- Insulates the outside of a sealed 24 kV vacuum interrupter, indoors, with dust and some condensation.
- The bottle is symmetrical about its mid-plane, the datum. Ceramic, 102 mm across, reaches 70.5 mm each way. Steel end cups, 98 mm across with 5 mm outer corners, reach 81.5 mm.
- A thin metal edge at mid-plane, level with the ceramic, must be buried.
- Creepage between the exposed metal of the two ends: at least 190 mm.
- Top cup: flat between 69 and 88 mm diameter; the terminal inside it rises to 85 mm and must stand proud.
- Bottom cup: a 54 mm ring is fixed on its flat and must stay free.
- The pole allows 125 mm across. Keep the jacket under 0.5 kg.
- Ceramic and steel expand differently, and the ends may reach 115 °C.

The ceramic alone gives about 140 of creepage, so the insulation has to climb over the steel cups and in across their faces. Liquid silicone injected round the primed bottle bonds to it without air gaps, stands the heat and stretches with both materials. Filled epoxy out to the 125 limit would weigh about 1.3 kg; this jacket is 0.28.

It is 110 across, 4 thick over the ceramic, and 166 long, which puts 1.5 over each cup's face. The surface path is 20 across the top, 166 down the side and 26 across the foot: 212.

The end openings are where the mould shuts on metal. At the top, 70 lands just inside the cup's flat, and the terminal stands 2 above the rubber. At the foot, 58 leaves 2 all round the 54 ring. Outer edges have a 0.5 radius.

The part in OpenSCAD (millimetres):

```openscad
// Jacket. Origin at the joint between the ceramics.

$fn = 192;

FOIL_T = 0.1;
CERAMIC_D = 102;
CERAMIC_L = 70;
CUP_D = 98;
CUP_H = 11;
CUP_T = 2;
CUP_R = 3;
JACKET_D = 110;
JACKET_L = 166;
JACKET_R = 0.5;
JACKET_TOP_HOLE = 70;  // the mould shuts on the cup's flat
JACKET_FOOT_HOLE = 58;
FLANGE_T = 0.5;
CERAMIC_AT = FLANGE_T / 2 + FOIL_T;  // from the middle, as are the next two
RIM_AT = CERAMIC_AT + CERAMIC_L + FOIL_T;
CUP_AT = RIM_AT + CUP_H;
eps = 0.01;

// Centred cylinder with both rims rounded to radius r
module rounded_cylinder(d, h, r) {
    rotate_extrude()
        intersection() {
            offset(r = r) offset(delta = -r) square([d, h], center = true);
            translate([0, -h / 2]) square([d / 2, h]);
        }
}

module bottle() {
    rounded_cylinder(CUP_D, 2 * CUP_AT, CUP_R + CUP_T);
    cylinder(d = CERAMIC_D, h = 2 * RIM_AT, center = true);
}

module jacket() {
    difference() {
        rounded_cylinder(JACKET_D, JACKET_L, JACKET_R);
        bottle();
        cylinder(d = JACKET_TOP_HOLE, h = JACKET_L);
        cylinder(d = JACKET_FOOT_HOLE, h = JACKET_L + 2 * eps, center = true);
    }
}

jacket();
```
